Each drive wheel of a floor-cleaning machine has a curved guard over its tyre. This part joins the guard to the chassis plate behind the wheel. Datum: the wheel's axis, and the chassis plate's outer face as height 0.

- Guard: a shell of 2 mm steel sheet, inner radius 104, spanning 120°, starting at height 0. It weighs about 0.3 kg and stays fixed to this part for good.
- Chassis plate: two M5 threads at radius 66, 30° to each side of the guard's middle.
- A bearing housing's round flange, 84 across and 8 high, sits on the same face.
- The tyre, radius 100, begins at height 30.
- Guard and web come off together when the wheel is off.
- Wet floors and detergent; 800 a year.

The part only has to hold a light shell at the right radius, so a flat piece of S235 sheet is enough. It is laser-cut from 2 mm, the guard's own thickness, which suits welding the two together, and both are powder coated as one.

The outline is a ring sector. Its outer edge has the guard's inner radius, 104, so the weld runs along a full arc. It spans 100°, 10° less than the guard at each end. The inner edge lies at radius 52: that clears the housing's flange, radius 42, by 10 mm and leaves 14 mm from the screws' centres to the edge.

Two 5.5 mm holes at radius 66 take the M5 screws. Flat on the chassis plate, the web leaves 28 mm to the tyre, plenty for low screw heads.

The part in CadQuery (millimetres):

```python
"""Guard web. z runs out along the wheel's axis from the machine's middle: the chassis plate's outer face, height 0 in the brief, lies at z = 170. x points to the guard's middle."""

import math
import cadquery as cq


def sin(degrees):
    return math.sin(math.radians(degrees))


def cos(degrees):
    return math.cos(math.radians(degrees))


def pair(u):
    return (u, -u)


CLEAR = {3: 3.4, 4: 4.5, 5: 5.5, 6: 6.6, 8: 9}
PLATE = 5
THIN = 2
CHEEK_X = 165
GUARD_PCD = 132
FLANGE_AT = (CHEEK_X + PLATE, CHEEK_X + PLATE + 8)
GUARD_R, GUARD_SPAN = 104, 60
GUARD_HOLES = [(GUARD_PCD / 2 * cos(a), GUARD_PCD / 2 * sin(a)) for a in pair(30)]


def sector(plane, inner, outer, span):
    """A part of a ring, to both sides of x."""
    return (
        plane.moveTo(inner * cos(span), -inner * sin(span))
        .lineTo(outer * cos(span), -outer * sin(span))
        .threePointArc((outer, 0), (outer * cos(span), outer * sin(span)))
        .lineTo(inner * cos(span), inner * sin(span))
        .threePointArc((inner, 0), (inner * cos(span), -inner * sin(span)))
        .close()
    )


result = (
    sector(cq.Workplane("XY", origin=(0, 0, FLANGE_AT[0])), 52, GUARD_R, GUARD_SPAN - 10)
    .extrude(THIN)
    .faces(">Z")
    .workplane(origin=(0, 0, 0))
    .pushPoints(GUARD_HOLES)
    .hole(CLEAR[5])
)
```
